In a two-armed power clamp, a pair of links turns this shaft, and the shaft turns both arms. Heights are from the clamp's mid-plane and apply on both sides.

- Arms: 24 mm thick, inner faces at 27 mm, square holes 22 ±0.02 mm with 0.8 mm chamfers at both ends.
- Needle bearings for a 31.75 mm journal, from 9.8 to 22.5 mm, then an O-ring to 24.6 mm. Both slide on over the shaft's ends.
- Thrust washers, 41.5 mm outside and 31.95 mm inside, with inner faces at 7.1 mm and a 0.3 mm chamfer on the bore there.
- Link pin: 31.75 mm from the shaft axis, 11.55° off the arms' centre line. Its bush is 18.04 mm outside and 11.7 mm long, pressed in.
- The links' inner faces are at 6.1 mm.
- A 24 mm rod end passes on a line 38 mm from the axis.
- Load at rest: 1,300 N·m shared by the arms, 41.8 kN from the links.
- 2,000 a year.

One piece carries the torque from crank to arms with no joint to work loose. I forge it lying flat in 16MnCr5, turn and mill it, then case harden it and grind journals, cheeks, flats and eye.

The web is 12 mm thick, 0.1 mm clear of each link. Its eye has 5.5 mm of wall on the rod's side and about 8 mm on the side that the links push toward. A waist keeps it clear of the rod end. Collars 40 mm across end at 7.0 mm, which leaves 0.1 mm of end play at each washer. The radius between collar and journal is 0.3 mm and reaches 32.35 mm across. The washer's chamfer opens to 32.55 mm, so the washer bears on the collar's face. A 0.5 mm radius would reach 32.75 mm, and the washer would ride on it.

Beyond the journals the ends drop to 30.75 mm, so bearings and O-rings pass over the squares. The flats are 21.96 mm across, ground after hardening, for a close fit in the arms. Each square takes 650 N·m, or 650,000 / (0.208 × 21.96³) = 295 MPa in shear. The flats have a 0.5 mm radius at their root.

The model, in CadQuery:

```python
"""Crankshaft. The flats lie square to x and y, and x points along the arms."""

import math
import cadquery as cq

EDGE = 0.5
ARM_THICK = 24
ARM_SEAT = 27  # from the mid-plane to the arm's inner face
SQUARE = 22
SQUARE_PLAY = 0.04
MID = ARM_SEAT + ARM_THICK  # from the mid-plane to the shaft's ends
SHAFT_Y = -38
CRANK = LINK = 31.75
CRANK_LEAD = math.degrees(math.asin((-SHAFT_Y - LINK) / CRANK))  # the crank's angle to the rod line, locked
TAKE_UP = 0.2  # degrees that the free arms close past the rod line, to take up the toggle's play
SQUARE_TURN = CRANK_LEAD + TAKE_UP  # the crank's angle to the arms
EYE = (CRANK * math.cos(math.radians(SQUARE_TURN)), -CRANK * math.sin(math.radians(SQUARE_TURN)))  # the crank pin, along and across the arms
CHAMBER = 10.5  # from the mid-plane to the thrust washer's outer face
JOURNAL = 31.75
THRUST_T = 3.4
END_PLAY = 0.1
WEB, CRANK_HUB_R, EYE_R, CRANK_BACK_R, CRANK_WAIST_R, COLLAR_D = 12, 21.5, 14.5, 17.5, 20, 40
COLLAR = CHAMBER - THRUST_T - END_PLAY  # from the mid-plane to the ground thrust face
JOURNAL_ROOT = 0.3  # radius between collar and journal, which clears the thrust washer's chamfer
SHAFT_END_D, CENTRE_D, CENTRE_MOUTH, CENTRE_DEEP = JOURNAL - 1, 2.5, 5, 5
BUSH_D = 18


def crank_outline():
    """Hub and eye, with a deep back on the side that the links push toward, and a waist that clears the rod end."""
    tip, back = cq.Vector(CRANK + EYE_R, 0), cq.Vector(CRANK + EYE_R - CRANK_BACK_R, 0)
    lean = math.acos((CRANK_HUB_R - CRANK_BACK_R) / back.x)
    out, eye = cq.Vector(math.cos(lean), math.sin(lean)), cq.Vector(CRANK, 0)
    from_hub, from_eye = CRANK_HUB_R + CRANK_WAIST_R, EYE_R + CRANK_WAIST_R
    along = (from_hub**2 - from_eye**2 + CRANK**2) / (2 * CRANK)
    waist = cq.Vector(along, -math.sqrt(from_hub**2 - along**2))
    on_hub, on_eye = waist * (CRANK_HUB_R / from_hub), eye + (waist - eye) * (EYE_R / from_eye)
    eye_mid = eye + cq.Vector(math.sqrt(0.5), -math.sqrt(0.5)) * EYE_R
    back_mid = back + cq.Vector(math.cos(lean / 2), math.sin(lean / 2)) * CRANK_BACK_R
    return (
        cq.Workplane("XY")
        .moveTo(out.x * CRANK_HUB_R, out.y * CRANK_HUB_R)
        .threePointArc((-CRANK_HUB_R, 0), on_hub)
        .threePointArc(waist + cq.Vector(0, CRANK_WAIST_R), on_eye)
        .threePointArc(eye_mid, tip)
        .threePointArc(back_mid, back + out * CRANK_BACK_R)
        .close()
    )


web = crank_outline().extrude(WEB / 2).rotate((0, 0, 0), (0, 0, 1), -SQUARE_TURN)

# collar, journal and end, with a 60 degree centre hole
cone = (CENTRE_MOUTH - CENTRE_D) / 2 / math.tan(math.radians(30))
journal = (
    cq.Workplane("XZ")
    .polyline([
        (0, 0), (COLLAR_D / 2, 0), (COLLAR_D / 2, COLLAR), (JOURNAL / 2, COLLAR),
        (JOURNAL / 2, ARM_SEAT - 1), (SHAFT_END_D / 2, ARM_SEAT),
        (SHAFT_END_D / 2, MID - EDGE), (SHAFT_END_D / 2 - EDGE, MID),
        (CENTRE_MOUTH / 2, MID), (CENTRE_D / 2, MID - cone),
        (CENTRE_D / 2, MID - CENTRE_DEEP), (0, MID - CENTRE_DEEP - 0.45),
    ])
    .close()
    .revolve(360, (0, 0, 0), (0, 1, 0))
)

# the web's rim and the collar's root, then the journal's root
shaft = web.union(journal)
shaft = shaft.edges().filter(lambda e: abs(e.Center().z - WEB / 2) < 1e-3).fillet(EDGE)
shaft = (
    shaft.edges()
    .filter(lambda e: abs(e.Center().z - COLLAR) < 1e-3 and e.geomType() == "CIRCLE" and abs(e.radius() - JOURNAL / 2) < 1e-3)
    .fillet(JOURNAL_ROOT)
)

# four flats, with a radius at their root
flat = (
    cq.Workplane("XY", origin=((SQUARE - SQUARE_PLAY) / 2, 0, ARM_SEAT))
    .box(JOURNAL, JOURNAL, ARM_THICK + 1, centered=(False, True, False))
    .edges("|Y and <X and <Z")
    .fillet(EDGE)
)
for turn in range(0, 360, 90):
    shaft = shaft.cut(flat.rotate((0, 0, 0), (0, 0, 1), turn))

shaft = (
    shaft.copyWorkplane(cq.Workplane("XY", origin=(0, 0, WEB / 2)))
    .pushPoints([EYE])
    .cskHole(BUSH_D, BUSH_D + 2 * EDGE, 90, depth=WEB)
)

result = shaft.mirror("XY", union=True)
```
